A 136 kg counterweight hangs in a lift on two toothed belts, which run on below it to an idler. I need the piece that joins the weight's steel head plate to both belts.

- **Belts:** HTD 8M, 50 mm wide, centred 31 mm to each side of the middle. The back is 2.2 mm thick and the teeth are 3.3 mm high.
- **Head plate:** 20 mm thick, with a slot 130 × 22 mm through which both belts run down. Their smooth side lies 7 mm in from the slot's long edge on the toothed side.
- **Clamp plate:** 152 × 80 × 15 mm, pressed on the belts' smooth side. Its middle lies 56 mm above the head plate, level with a belt tooth. Its six 9 mm holes are at 0 and 66 mm to each side, 20 mm above and below its middle.
- **Room:** up to 110 mm above the head plate.

An emergency stop adds 5 m/s² to gravity. The belts must not be damaged where they enter or leave. Build quantity is 100 a year.

The pull is 136 × 14.8 = 2.0 kN, or 1.0 kN for each belt. Teeth should carry it, not friction, so the plate is grooved to match the belt.

It is sawn from S235 flat bar, 152 × 100 × 20 mm, and welded upright on the head plate. Its front 7 mm stand over the slot, so the weld runs along its back and its two ends. Two milled channels, 51 mm wide and 2.2 mm deep, take the belts' backs. The clamp plate then rests on the steel between them and can't crush the belts.

Thirteen grooves at 8 mm pitch go 3.6 mm below the channels, a little deeper than the teeth. They cover the whole height, including one at the lower edge, because a tooth lying on flat steel would be crushed. They run straight across the plate, so each is a single pass of the cutter. At least 14 mm of steel remains behind them. Six M8 threads in the lands take the clamp plate's screws from the open side.

CAD program (CadQuery, mm):

```python
"""Weight hanger."""

import math
import cadquery as cq


def grid(first, second):
    return [(u, v) for u in first for v in second]


def both(*sizes):
    return [side * size for size in sizes for side in (-1, 1)]


def pitched(pitch, length, middle=0):
    """Every whole pitch from zero that falls on a length about that middle."""
    return [pitch * k for k in range(math.ceil((middle - length / 2) / pitch), math.floor((middle + length / 2) / pitch) + 1)]


TUBE_TOP = 3000
BELT_PITCH = 8
BELT_W = 50
BELT_X = 31
CLAMP_W = 152
CLAMP_T = 20
CHANNEL_DEEP, GROOVE_W, GROOVE_DEEP = 2.2, 5, 3.6
CLAMP_SCREWS = grid([-66, 0, 66], both(20))
TOP_T = 15
DRIVE_T = 20
SHAFT_RISE = 70
SHAFT_Z = TUBE_TOP + TOP_T + DRIVE_T + SHAFT_RISE
WEIGHT_T = 50
WEIGHTS = 7
WEIGHT_END_T = 20
WEIGHT_Z = 1515
WEIGHT_TOP = WEIGHT_Z + WEIGHTS * WEIGHT_T + 2 * WEIGHT_END_T
HANGER_H = 100
WEIGHT_CLAMP_Z = SHAFT_Z - 143 * BELT_PITCH
HANGER_MIDDLE = WEIGHT_CLAMP_Z - WEIGHT_TOP - HANGER_H / 2  # below the middle of its clamp plate
HANGER_GROOVES = pitched(BELT_PITCH, HANGER_H, HANGER_MIDDLE)


def belt_grip(width, length, rows, screws, middle=0):
    """A plate under z = 0 whose grooves take the HTD 8M teeth of both belts along its whole length; its screws lie about y = 0."""
    grooves = (
        cq.Workplane("YZ")
        .pushPoints(grid(rows, [0]))
        .slot2D(2 * (CHANNEL_DEEP + GROOVE_DEEP), GROOVE_W, 90)
        .extrude(width, both=True)
    )
    return (
        cq.Workplane("XY")
        .pushPoints([(0, middle)])
        .rect(width, length)
        .extrude(-CLAMP_T)
        .pushPoints(grid(both(BELT_X), [middle]))
        .rect(BELT_W + 1, length)
        .cutBlind(-CHANNEL_DEEP)
        .pushPoints(screws)
        .hole(8)
        .cut(grooves)
    )


# y is down
hanger = belt_grip(CLAMP_W, HANGER_H, HANGER_GROOVES, CLAMP_SCREWS, HANGER_MIDDLE)

result = hanger
```
